A small circuit board on top of a laser head needs a cover that keeps fingers and dust off it.

Datum: the middle of the head. The cover drops into a square recess 40.6 mm wide with 2 mm corner radii, and should end flush with the rim, 2 mm above its supports. These are four tubes, 5 mm outside, at (±16, ±16). M3 screws with 5.7 mm heads clamp down through steel sleeves there, 4 mm in diameter and 2 mm long. The sleeves take the screws' force.

A cable socket stands up into the cover. It spans x = -19.3 to -13.5 and is 9.9 mm wide across y = 0. Its plug is pulled by hand. Two light pipes of 2.4 mm, glued in, show the lamps at (-5, 17) and (4, 17).

The board carries 24 V. The outside should look dark. Volume is 5,000 a year.

The cover is flat and carries no load, so I cut it by laser from 2 mm tinted acrylic. It insulates, hides the board and needs no tool or finish. The holes are cut first, while the sheet still holds the piece.

It measures 40.2 mm square with 2 mm corners, which leaves 0.2 mm all round in the recess. Acrylic cracks under a clamped screw. The four holes are therefore 4.2 mm, to pass the steel sleeves, and the sleeves are as long as the sheet is thick. Acrylic sold as 2 mm varies by 10% or more, and at 2.2 mm the screws would clamp it before they reach the sleeves. So each sheet is measured before it is cut, and only 1.8 to 2.0 mm is used. The 5.7 mm heads overlap the holes by 0.75 mm and keep the cover down.

A notch 14 mm wide runs in from one edge to x = -13. It clears the socket by 0.5 mm at its end and by 2 mm at each side, for gripping the plug. It is open at the edge, because the socket stands only 0.8 mm from it, and a gap of 0.5 mm would leave 0.3 mm of acrylic there. Two 2.5 mm holes take the light pipes.

CAD program (build123d, mm):

```python
"""Head cover."""

from build123d import *

FAN_PITCH = 32
FAN_HOLES = [(a * FAN_PITCH / 2, b * FAN_PITCH / 2) for a in (1, -1) for b in (1, -1)]
COVER_T = 2
COVER = 40.2
COVER_R = 2
SLEEVE_HOLE = 4.2
COVER_NOTCH, HEAD_LAMPS, PIPE_D = (-13, 14), [(-5, 17), (4, 17)], 2.5
DOWN = (Align.CENTER, Align.CENTER, Align.MAX)


def oblong(w, h, r, x=0, y=0):
    return [(x + a * w / 2, y + b * h / 2, r) for a, b in ((1, -1), (1, 1), (-1, 1), (-1, -1))]


def outline(points):
    """The face inside x, y, corner radius points."""
    with BuildSketch() as face:
        with BuildLine():
            FilletPolyline([p[:2] for p in points], radius=[p[2] for p in points], close=True)
        make_face()
    return face.sketch


def bore(d, depth):
    Cylinder(d / 2, depth, align=DOWN, mode=Mode.SUBTRACT)


def punched(holes, thickness):
    """Round through holes from x, y, d."""
    for x, y, d in holes:
        with Locations((x, y, thickness)):
            bore(d, thickness)


def cover_outline():
    edge, (x, w) = COVER / 2, COVER_NOTCH
    return [*oblong(COVER, COVER, COVER_R)[:3], (-edge, w / 2, 0.5), (x, w / 2, 1), (x, -w / 2, 1), (-edge, -w / 2, 0.5), (-edge, -edge, COVER_R)]


COVER_HOLES = [(x, y, SLEEVE_HOLE) for x, y in FAN_HOLES] + [(x, y, PIPE_D) for x, y in HEAD_LAMPS]

with BuildPart() as cover:
    extrude(outline(cover_outline()), COVER_T)
    punched(COVER_HOLES, COVER_T)

result = cover.part
```
